- Holds a sample loop: plastic tube of 1.6 mm outside and 1 mm bore, wound in a single layer.
- The turns must store at least 0.8 mL. Bend radius of the tube: 13 mm or more.
- Sits on the front of a steel plate 1.5 mm thick, with one 3.4 mm hole on the spool's axis; the screw comes from behind.
- A valve block beside it leaves 18 mm of radius round the axis. Up to 40 mm of depth is free in front of the plate.
- The tube must not slip off the front. Its ends leave sideways.
- No load but the tube's own spring. Buffer may drip on it.
- 500 a year.

A round body with one central thread is a lathe job: turned, drilled, tapped and parted off from acetal bar, which wet buffer does not harm.

The barrel is 30 mm across, so the tube's centre line bends at about 15.9 mm, and one turn is 100 mm long. A 1 mm bore holds 0.785 µL per millimetre, so 0.8 mL needs a little over ten turns. At 1.8 mm a turn, twelve take under 22 mm, and the barrel offers 25.

One rim is enough, because the plate closes the other end. It is 2 mm thick and 35 mm in diameter: nearly 1 mm beyond the wound tube, and half a millimetre inside the valve block's limit.

The M3 thread is 9.5 mm deep. A 10 mm screw enters by 8.5 after the plate, so it clamps before it bottoms.

The model, in CadQuery:

```python
"""Loop spool."""

import cadquery as cq

PITCH = {3: 0.5}
SPOOL_D = 30
SPOOL_RIM = 35
SPOOL_WIDE = 27
SPOOL_THREAD = 9.5


def tapped(body, d, depth):
    """Blind threads, with the tap drill three pitches deeper."""
    thread = cq.Workplane("XY").circle(d / 2).extrude(depth)
    drill = cq.Workplane("XY").circle((d - PITCH[d]) / 2).extrude(depth + 3 * PITCH[d])
    return body.cut(thread).cut(drill)


spool = (
    cq.Workplane("XY")
    .circle(SPOOL_D / 2)
    .extrude(SPOOL_WIDE - 2)
    .faces(">Z")
    .workplane()
    .circle(SPOOL_RIM / 2)
    .extrude(2)
)
spool = tapped(spool, 3, SPOOL_THREAD)

result = spool
```
